We need the piece that carries torque from the elbow's reducer to the forearm of a robot arm: 31 N m all day, 70 at peak. Zero is the face of the fixed housing, positive into the drive.

On the drive's side, the reducer's output ring is 60 mm across with its face at −2. Behind it are sixteen M3 threads on a 54 circle, the first at 11.25°, starting at +4.5 and 7 deep. A turning nose of 28 mm reaches out to −5, and grease must not pass it. The housing's lip seal, for a 74 mm shaft, touches at about +0.2.

On the forearm's side is a collar with a 74 bore from −0.5 to −6.7, narrowing to 72.8, and a shoulder at −10 that is open inside 70 mm. It has eight radial M3 holes at −4.85 from 0°, and a 3.1 mm notch at 22.5° that clocks the forearm. This joint must be watertight. A 12 mm cable tube is fixed on the axis. 100 a year.

Everything here is round, so it is turned from 7075-T6 bar, whose threads stand repeated service better than a softer alloy's.

An 8 mm web lies between the reducer's ring and the collar's shoulder. Sixteen M3 × 16 screws sit in counterbores 3.3 deep; at peak each carries 70 / (16 × 0.027) = 162 N sideways. A skirt centres the flange on the 60 mm ring.

The outside does two jobs. From −6.7 inward it is 73.97 mm, first as pilot for the collar, then as the land for the housing's lip seal, hard anodised and polished there, with a lead-in at its end. Towards the forearm it drops to 72.6 and has a groove for a 1.5 mm O-ring.

Eight radial threads, 7 deep, and the 3 mm pin's hole fall between the sixteen screws. A 35 mm pocket takes a 28 × 35 × 4 lip seal for the nose, and a short hub lengthens the press fit of the cable tube.

The model, in build123d:

```python
"""Elbow output flange."""

import math
from dataclasses import dataclass, replace
from build123d import *

PITCH = {2: 0.4, 2.5: 0.45, 3: 0.5, 4: 0.7, 5: 0.8, 6: 1, 8: 1.25, 10: 1.5}
CLEAR = {2: 2.4, 2.5: 2.9, 3: 3.4, 4: 4.5, 5: 5.5, 6: 6.6, 8: 9}
HEAD = {2: 3.8, 2.5: 4.5, 3: 5.5, 4: 7, 5: 8.5, 6: 10, 8: 13}
PIN_PRESS = 0.01  # the holes of pressed pins are reamed this much under size
DRILL_POINT, JIG_POINT = 140, 118  # carbide drills on the machines, HSS in the jigs
SPIGOT = 10  # from the joint's face to the collar's shoulder
SPIGOT_PLAY = 0.03
COLLAR_WALL = 4
FACE_GAP = 0.5  # between a housing and the collar that turns on it
RIM_SCREWS = 8  # class 10.9, tightened crosswise on a dry pilot: M3 to 1.4 N m, M2.5 to 0.8
PIN_D, PIN_L, PIN_Z, PIN_ANGLE = 3, 6, -2.5, 22.5  # clocking pin
PILOT_END = -6.7
SEAL_STEP = 0.6
NOSE_PLAY = 0.1
O_GROOVE_W = 1.9
O_GLAND = 1.15
O_Z = -8.25
O_STRETCH = 0.5  # of its bore in the groove
BAND_FREE = 0.98
LIP_LEAD = (0.7, 1.7)
CAP_LUG = 3
SPLINE_Z = -2  # face of the circular spline
SKIRT_Z = 2.5  # end of the output flange's pilot
OUTPUT_SEAT = 3.3  # counterbores of its screws
HUB_Z = -12
HUB_WALL = 3
SEAL_W, SEAL_RIB = 4, 1.5
POCKET_Z = SPLINE_Z - SEAL_W  # floor of its pocket for the inner lip seal
PLATE_RIM = 2
SLEEVE_FLANGE, SLEEVE_WALL, SLEEVE_FLOOR, SLEEVE_SPIGOT, SLEEVE_HUB = 4, 2, 5, 1.5, 2
MAGNET_OVER = 2
RING_T = 2
RING_GAP = 0.6
READER_T = 1
READER_SEAT = 1.3
BRACKET_T = 5
STEADY_FLOAT = 0.5  # each way, of the cable tube's bearing in the bracket
BOARD_T = 1.6
BEARINGS = {"6700": (10, 15, 4, 11.8), "6701": (12, 18, 4, 14), "6802": (15, 24, 5, 17.9), "6803": (17, 26, 5, 19.9),
            "6804": (20, 32, 7, 23.8), "6805": (25, 37, 7, 28.8)}  # ISO 15 bore, outside, width; inner ring's outside


@dataclass(frozen=True)
class Stack:
    """The parts behind the motor that joints of like size share."""
    name: str
    front: str  # motor bearings
    rear: str
    steady: str  # bearing of the cable tube
    outer_seal: tuple  # shaft and bore; the two lip seals shut the grease in the reducer
    inner_seal: tuple
    shaft_bore: float
    cam_screw: float
    brake_d: float
    brake_l: float
    pillar_pcd: float
    pillars: tuple  # under the board, and from it to the cap
    board_d: float
    peak_amps: float
    cooled: bool
    wire_d: float  # of the power cores in the cable tube: 2.5 or 1 mm2, fine strands in ETFE, made for torsion
    lay: float  # radius on which the grommets hold them
    plug_x: float  # end of their plug

    def __post_init__(self):
        v = vars(self)
        v.update(tube_d=self.shaft_bore - 1, tube_bore=self.shaft_bore - 4, tube_end=BEARINGS[self.steady][0], ring_bore=BEARINGS[self.rear][0] - 1,
                 cam_pcd=(BEARINGS[self.front][0] + self.shaft_bore) / 2, brake_pcd=self.brake_d - 6, spigot_r=self.brake_d / 2 + 0.5, socket_r=self.board_d / 2 - 5.5)
        v["board_slot"] = self.tube_end, self.tube_bore  # oval, so that its grommet can't turn
        v["reader_h"] = SLEEVE_SPIGOT + self.brake_l + 2 * RING_GAP + RING_T + READER_T  # over the encoder bracket's feet
        v["bracket_h"] = round(self.reader_h + BRACKET_T + READER_SEAT, 1)


LARGE = Stack("Large", "6805", "6803", "6701", outer_seal=(25, 32), inner_seal=(28, 35), shaft_bore=14, cam_screw=2.5, brake_d=50, brake_l=16,
              pillar_pcd=58, pillars=(35, 10), board_d=70, peak_amps=14.5, cooled=True, wire_d=2.5, lay=2.5, plug_x=20)


@dataclass(frozen=True)
class Size:
    """One size of joint. z runs from the output face to the cap; the branch points along x."""
    name: str
    stack: Stack
    d: float  # housing
    length: float  # over the cap
    wall: float
    branch_z: float
    branch_l: float  # from the axis to the band
    blend: float
    band: float
    cap: tuple  # its depth opposite the branch, at the sides, and at the branch
    rim_screw: tuple
    gear: int  # frame size of the strain wave unit
    gear_screws: int
    gear_screw_l: float
    output_screws: int
    spline_w: float
    race_w: float
    hat_t: float
    motor: tuple  # outside, stack, length over the windings, stator bore, rotor bore, bare rim, lead
    motor_nm: float
    lead_r: float
    brake_nm: float
    torque: tuple  # what the reducer bears: without a time limit, in starts and stops, and for a moment

    def __post_init__(self):
        v = vars(self)
        v["r"] = self.d / 2
        v["branch_r"] = self.r - 0.5
        v["collar_r"] = self.r - 1
        v["band_bore_r"] = round(BAND_FREE * self.collar_r - 0.05, 1)
        v["pilot_r"] = self.collar_r - COLLAR_WALL
        v["seal_r"] = self.pilot_r - SEAL_STEP
        v["o_ring_bore"] = 2 * (self.seal_r - O_GLAND) - O_STRETCH
        v["rim_z"] = -(self.band + FACE_GAP) / 2 - 0.1
        v["gear_r"] = self.r - 2
        v["gear_pcd"] = self.d - 10
        v["spline_r"] = self.r - 12
        v["output_pcd"] = 2 * self.spline_r - (8 if self.gear == 20 else 6)
        v["pitch_r"] = round(self.gear * 1.27, 1)
        v["race_z"] = SPLINE_Z + self.spline_w
        v["outer_z"] = self.race_z + 2
        v["brim_r"] = self.gear_pcd / 2 - 3
        v["hat_z"] = self.race_z + self.race_w + 1
        v["plate_z"] = self.hat_z + self.hat_t
        v["sleeve_z"] = self.plate_z + PLATE_RIM
        v["ledge_z"] = self.sleeve_z + SLEEVE_FLANGE
        v["ledge_thread"] = self.outer_z + self.gear_screw_l - self.ledge_z + 1
        v["ledge_end"] = self.ledge_z + self.ledge_thread + 4
        v["sleeve_r"] = self.motor[0] / 2 + SLEEVE_WALL
        v["ledge_r"] = self.gear_pcd / 2 - 3.5
        v["front_z"] = self.plate_z
        v["front_end"] = self.front_z + BEARINGS[self.stack.front][2]
        v["seal_z"] = self.front_z - SEAL_RIB - SEAL_W
        v["stator_z"] = self.front_end + 3 + MAGNET_OVER
        v["winding_z"] = self.stator_z + (self.motor[1] + self.motor[2]) / 2
        v["floor_z"] = self.winding_z + 1
        v["rear_z"] = self.floor_z - SLEEVE_HUB
        v["deck_z"] = self.floor_z + SLEEVE_FLOOR
        v["brake_z"] = self.deck_z + SLEEVE_SPIGOT
        v["bracket_z"] = self.deck_z + self.stack.reader_h
        v["motor_ring_z"] = self.bracket_z - READER_T - RING_GAP - RING_T
        v["steady_z"] = self.bracket_z + STEADY_FLOAT
        v["output_ring_z"] = self.bracket_z + BRACKET_T + READER_T + RING_GAP
        v["board_z"] = self.deck_z + self.stack.pillars[0]
        v["post_z"] = self.board_z + BOARD_T + self.stack.pillars[1]
        v["mouth_z"] = self.length - self.cap[0] - CAP_LUG


ELBOW_SIZE = Size("Elbow", LARGE, d=84, length=107.5, wall=3.5, branch_z=56, branch_l=50, blend=7, band=9, cap=(43, 31, 6), rim_screw=(3, 10),
                  gear=17, gear_screws=12, gear_screw_l=30, output_screws=16, spline_w=6.5, race_w=14, hat_t=3,
                  motor=(60, 10, 19, 43, 33, 1.8, 1.6), motor_nm=0.5, lead_r=26.5, brake_nm=0.6, torque=(31, 70, 143))
FLIP = Rot(180, 0, 0)


def polar(r, angle):
    return r * math.cos(math.radians(angle)), r * math.sin(math.radians(angle))


def bevelled(corners):
    """A closed outline; a third number at a corner is its chamfer."""
    points = []
    for before, here, after in zip([corners[-1], *corners], corners, [*corners[1:], corners[0]]):
        if len(here) == 2:
            points.append(here)
            continue
        for other in (before, after):
            share = here[2] / math.dist(here[:2], other[:2])
            points.append((here[0] + (other[0] - here[0]) * share, here[1] + (other[1] - here[1]) * share))
    return points


def half_section(corners):
    """The sketch of a round piece, from its (radius, z) corners."""
    return Face(Wire.make_polygon([(r, 0, z) for r, z in dict.fromkeys(bevelled(corners))]))


def circle_of(pcd, count, z, start=0, turn=Rot()):
    return [Pos(*polar(pcd / 2, start + k * 360 / count), z) * turn for k in range(count)]


def radial(r, z, angle):
    """A place on a barrel, with its z outward."""
    return Rot(0, 0, angle) * Pos(r, 0, z) * Rot(0, 90, 0)


@dataclass
class Holes:
    """Like holes; each spot lies on the surface, with its z out of the metal."""
    spots: list
    d: float
    depth: float
    through: bool = False
    thread: float = 0  # pitch
    reamed: bool = False
    seat: tuple = ()  # counterbore: diameter, depth
    sink: float = 0  # countersink: diameter
    point: float = DRILL_POINT

    @property
    def drill(self):
        return self.d - self.thread - 0.2 * self.reamed

    @property
    def drilled(self):
        return self.depth + (0 if self.through else 2 * self.thread + 0.6 * self.reamed)

    def room(self):
        r, over = self.d / 2, 0.01
        mouth = [(self.seat[0] / 2, over), (self.seat[0] / 2, -self.seat[1]), (r, -self.seat[1])] if self.seat else \
            [(self.sink / 2 + over, over), (r, r - self.sink / 2)] if self.sink else [(r, over)]
        point = self.drill / 2 / math.tan(math.radians(self.point / 2))
        floor = [(0, -self.depth)] if self.drilled == self.depth else [(self.drill / 2, -self.depth), (self.drill / 2, -self.drilled), (0, -self.drilled - point)]
        hole = Solid.revolve(half_section([(0, over), *mouth, (r, -self.depth), *floor]), 360, Axis.Z)
        return [spot * hole for spot in self.spots]


def tapped(spots, d, depth, through=False, pitch=None):
    return Holes(spots, d, depth, through, thread=pitch or PITCH[d])


def passing(spots, d, depth, seat=0):
    """Clearance holes for screws of size d; seat is the depth of their counterbore, if any."""
    return Holes(spots, CLEAR[d], depth, True, seat=(HEAD[d] + 0.5, seat) if seat else ())


def jigged(holes):
    return replace(holes, point=JIG_POINT)


def drill(*patterns):
    for holes in patterns:
        add(holes.room(), mode=Mode.SUBTRACT)


def turned(corners, *patterns):
    """A round piece with its holes."""
    with BuildPart() as piece:
        revolve(half_section(corners), Axis.Z)
        drill(*patterns)
    return piece.part


def rim_spots(j, r):
    return [radial(r, j.rim_z, k * 360 / RIM_SCREWS) for k in range(RIM_SCREWS)]


def spigot_outside(j):
    """Corners from the spigot's leading edge past the O-ring's groove to the pilot."""
    nose, root, low, high = j.seal_r - NOSE_PLAY, j.seal_r - O_GLAND, O_Z - O_GROOVE_W / 2, O_Z + O_GROOVE_W / 2
    return [(nose, -SPIGOT, 0.3), (nose, low), (root, low), (root, high), (nose, high), (j.pilot_r - SPIGOT_PLAY / 2, PILOT_END)]


def spigot_holes(j):
    r = j.pilot_r - SPIGOT_PLAY / 2
    return [jigged(tapped(rim_spots(j, r), j.rim_screw[0], j.rim_screw[1] - COLLAR_WALL + 1)), jigged(Holes([radial(r, PIN_Z, PIN_ANGLE)], PIN_D - PIN_PRESS, PIN_L / 2, reamed=True))]


def mouth(j):
    """Where the spigot that enters a housing's branch has its origin."""
    return Pos(j.branch_l + j.band, 0, j.branch_z) * Rot(0, 90, 0)


def output_spots(j, z):
    return circle_of(j.output_pcd, j.output_screws, z, 180 / j.output_screws, FLIP)


def output_flange_section(j):
    bore, pocket, land = j.stack.tube_end / 2, j.stack.inner_seal[1] / 2, j.pilot_r - SPIGOT_PLAY / 2
    return [(bore, HUB_Z, 0.3), (bore + HUB_WALL, HUB_Z, 0.5), (bore + HUB_WALL, -SPIGOT), *spigot_outside(j), (land, SKIRT_Z - LIP_LEAD[1]), (land - LIP_LEAD[0], SKIRT_Z),
            (j.spline_r + 0.015, SKIRT_Z, 0.5), (j.spline_r + 0.015, SPLINE_Z), (pocket, SPLINE_Z, 0.5), (pocket, POCKET_Z), (bore, POCKET_Z, 0.3)]


def output_flange_holes(j):
    return passing(output_spots(j, -SPIGOT), 3, SPIGOT + SPLINE_Z, OUTPUT_SEAT)


j = ELBOW_SIZE

result = turned(output_flange_section(j), output_flange_holes(j), *spigot_holes(j))
```
